- Carries the two swinging fingers of an air gripper on the front of its cylinder.
- Datum: centre of the joint face, h forward. Room 45 x 27 mm, front no further than h 34.
- Cylinder: pilot 11.92 mm, 1.5 high; M3 x 16 screws at (±13, 0), 6.7 mm of them in the cylinder; 3 mm dowel at (10, 3.7), 4 proud. Its 9 mm rod seal needs backing at h 1.6; a 7.3 mm wiper lip stands 1 mm further forward round the 6 mm rod.
- Fingers: 8 mm thick, on pins 4 x 21.8 at x ±11.75, h 21. They swing from parallel to straight out; their levers reach h 30.3.
- Fork: 17 wide, 13.4 thick, centre moving from h 14.2 to 26.9, stem 10 mm behind it. Its two loose rollers, 15.8 long, must stay in.
- Host: M4, 29.5 apart at h 8, both wide faces.
- Knocks of 100 N, 25 mm from a pivot. Pins removable by hand tools.
- 1,000 a year.

Slots, pockets and holes come from all six sides, so the head is milled from 6061-T6 flat bar, 40 x 24 x 30.5 mm, and hard anodised, because the fingers rub on it.

The finger slot is 8.2 mm wide, 0.2 more than the fingers, and open in front and at both sides so that they swing out and can be taken out. The pocket for the fork is 16.4 mm across; its walls hold the 15.8 mm rollers endwise.

Both seats of each pin are reamed from one face, so they line up. The far seat is blind, with a 1.2 mm hole for driving the pin out, and an M3 set screw in each cheek locks it.

The M3 head screws sit in counterbores in the slot's floor, reached once the fingers are off. Under the fork's pocket only 0.9 mm of floor backs the rod seal. At 0.9 MPa the seal pushes with 0.9 x π/4 x (9² - 6²) = 32 N.

The model, in CadQuery:

```python
"""Head."""

from math import radians, tan
import cadquery as cq

LEAD_IN = 0.3  # chamfer on bores and shaft ends
DRILL_POINT = 118
PITCH = {3: 0.5, 4: 0.7, 5: 0.8}  # ISO metric coarse threads
THREAD_MOUTH = 0.1  # countersink beyond a thread's major radius
TAP_RUN_OUT = 1.8  # pitches drilled past a blind thread
REAM_STOCK, REAM_RUN_OUT = 0.2, 0.6  # a reamer's pilot hole is so much smaller, and deeper
PILOT_D = 12
MOUNT_THREAD = 4  # M4 x 0.7 for the host's screws
DOWEL_AT = (10, 3.7)
DOWEL_SLIP_D = 3.03
DOWEL_SLIP_DEPTH = 4.5
SCREW_HOLE_D = 3.4
SCREW_BORE_D = 6
HEAD_SCREWS = [(-13, 0), (13, 0)]
HEAD_SCREW_SINK = 3.2
HEAD_W, HEAD_T, HEAD_L, HEAD_CHAMFER = 40, 24, 30.5, 0.4
SLOT_W, SLOT_DEPTH, SLOT_LEAD_IN = 8.2, 18, 0.5
PIVOT_X, PIVOT_H = 11.75, 21
RECESS_D, KNOCK_OUT_D = 5.5, 1.2
MOUNT_X, MOUNT_H = 14.75, 8
SET_SCREW_Y, SET_SCREW_THREAD = 8, 3  # one in each cheek
RECESS_DEPTH = 0.8
MOUNT_DEPTH = 7
POCKET_T = 16.4  # its walls keep the rollers in
EAR_POCKET_W, EAR_POCKET_DEPTH, EAR_POCKET_CORNER = 17.5, 20, 2.1
STEM_POCKET_W, STEM_POCKET_DEPTH, STEM_POCKET_CORNER = 14, 28, 3.5
PILOT_SEAT_DEPTH, ROD_WAY_D = 1.6, 7.5  # the seat's floor backs the rod seal, whose wiper lip stands in the rod way
PIN_SUNK = 0.3
PIN_L, PIN_SEAT_D = 21.8, 4.02  # a DIN 5402 needle roller, a slip fit in both cheeks
SIDES = (1, -1)


def point_length(d):
    return d / 2 / tan(radians(DRILL_POINT / 2))


def turned(*profile):
    """A solid of revolution about z, from (diameter, z) corners."""
    return cq.Workplane("XZ").polyline([(d / 2, z) for d, z in profile]).close().revolve(360, (0, 0, 0), (0, 1, 0))


def blind_hole(d, depth, drill, drilled, mouth):
    """The room of a hole under z = 0: countersunk mouth, finished length, and the drill's run-out and point."""
    return turned((0, 0), (d + 2 * mouth, 0), (d, -mouth), (d, -depth), (drill, -depth), (drill, -drilled), (0, -drilled - point_length(drill)))


def tap_drill(thread, depth):
    """Diameter and depth of the hole under a blind thread."""
    return thread - PITCH[thread], round(depth + TAP_RUN_OUT * PITCH[thread], 1)


def ream_drill(d, depth):
    """Diameter and depth of the hole under a blind reamed seat."""
    return round(d - REAM_STOCK, 1), depth + REAM_RUN_OUT


def tapped_hole(thread, depth):
    return blind_hole(thread, depth, *tap_drill(thread, depth), THREAD_MOUTH)


def reamed_hole(d, depth):
    return blind_hole(d, depth, *ream_drill(d, depth), LEAD_IN)


mount, dowel = tapped_hole(MOUNT_THREAD, MOUNT_DEPTH), reamed_hole(DOWEL_SLIP_D, DOWEL_SLIP_DEPTH)
pin_seat = reamed_hole(PIN_SEAT_D, PIN_SUNK + PIN_L - RECESS_DEPTH)
pilot_seat = turned((0, 0), (PILOT_D + 2 * LEAD_IN, 0), (PILOT_D, LEAD_IN), (PILOT_D, PILOT_SEAT_DEPTH), (0, PILOT_SEAT_DEPTH))

head = cq.Workplane("XY").box(HEAD_W, HEAD_T, HEAD_L, centered=(True, True, False)).edges().chamfer(HEAD_CHAMFER)

# Finger slot, and the pocket for the ears and the stem of the forked joint
top = cq.Workplane("XY", origin=(0, 0, HEAD_L))
ear_pocket = cq.Sketch().rect(EAR_POCKET_W, POCKET_T).vertices().fillet(EAR_POCKET_CORNER).reset()
stem_pocket = cq.Sketch().rect(STEM_POCKET_W, POCKET_T).vertices().fillet(STEM_POCKET_CORNER).reset()
head = (
    head.cut(top.rect(HEAD_W, SLOT_W).extrude(-SLOT_DEPTH))
    .cut(top.placeSketch(ear_pocket).extrude(-EAR_POCKET_DEPTH))
    .cut(top.placeSketch(stem_pocket).extrude(-STEM_POCKET_DEPTH))
)

# Lead-in round the mouth of slot and pocket
mouth = cq.Workplane("XY", origin=(0, 0, HEAD_L - LEAD_IN))
head = head.cut(mouth.rect(HEAD_W, SLOT_W).extrude(LEAD_IN, taper=-45))
head = head.cut(mouth.placeSketch(ear_pocket).extrude(LEAD_IN, taper=-45))

# Lead-in round the slot on both sides, where the fingers go in
for side in SIDES:
    plane = cq.Plane((side * (HEAD_W / 2 - SLOT_LEAD_IN), 0, HEAD_L), xDir=(0, 1, 0), normal=(side, 0, 0))
    head = head.cut(
        cq.Workplane(plane)
        .rect(SLOT_W, 2 * SLOT_DEPTH)
        .workplane(offset=SLOT_LEAD_IN)
        .rect(SLOT_W + 2 * SLOT_LEAD_IN, 2 * (SLOT_DEPTH + SLOT_LEAD_IN))
        .loft(ruled=True)
    )

# Joint face: pilot seat, rod way, dowel hole and screw holes
head = (
    head.cut(pilot_seat)
    .cut(cq.Workplane("XY").circle(ROD_WAY_D / 2).extrude(HEAD_L))
    .cut(dowel.rotate((0, 0, 0), (1, 0, 0), 180).translate((*DOWEL_AT, 0)))
    .copyWorkplane(cq.Workplane("XY", origin=(0, 0, HEAD_L - SLOT_DEPTH)))
    .pushPoints(HEAD_SCREWS)
    .cboreHole(SCREW_HOLE_D, SCREW_BORE_D, HEAD_SCREW_SINK, HEAD_L)
)

# Pin seats: recessed in front, blind behind but for a knock-out hole
head = (
    head.copyWorkplane(cq.Workplane("XZ", origin=(0, -HEAD_T / 2, 0)))
    .pushPoints([(side * PIVOT_X, PIVOT_H) for side in SIDES])
    .cboreHole(KNOCK_OUT_D, RECESS_D, RECESS_DEPTH)
)
for side in SIDES:
    head = head.cut(pin_seat.rotate((0, 0, 0), (1, 0, 0), 90).translate((side * PIVOT_X, RECESS_DEPTH - HEAD_T / 2, PIVOT_H)))

# Set screw threads in both cheeks
for side in SIDES:
    plane = cq.Plane((side * HEAD_W / 2, 0, PIVOT_H), xDir=(0, 1, 0), normal=(side, 0, 0))
    head = (
        head.copyWorkplane(cq.Workplane(plane))
        .pushPoints([(face * SET_SCREW_Y, 0) for face in SIDES])
        .cskHole(SET_SCREW_THREAD, SET_SCREW_THREAD + 2 * THREAD_MOUTH, 90, HEAD_W / 2 - PIVOT_X)
    )

# M4 mounting threads in both wide faces
for side in SIDES:
    for face in SIDES:
        head = head.cut(mount.rotate((0, 0, 0), (1, 0, 0), -90 * face).translate((side * MOUNT_X, face * HEAD_T / 2, MOUNT_H)))

result = head
```
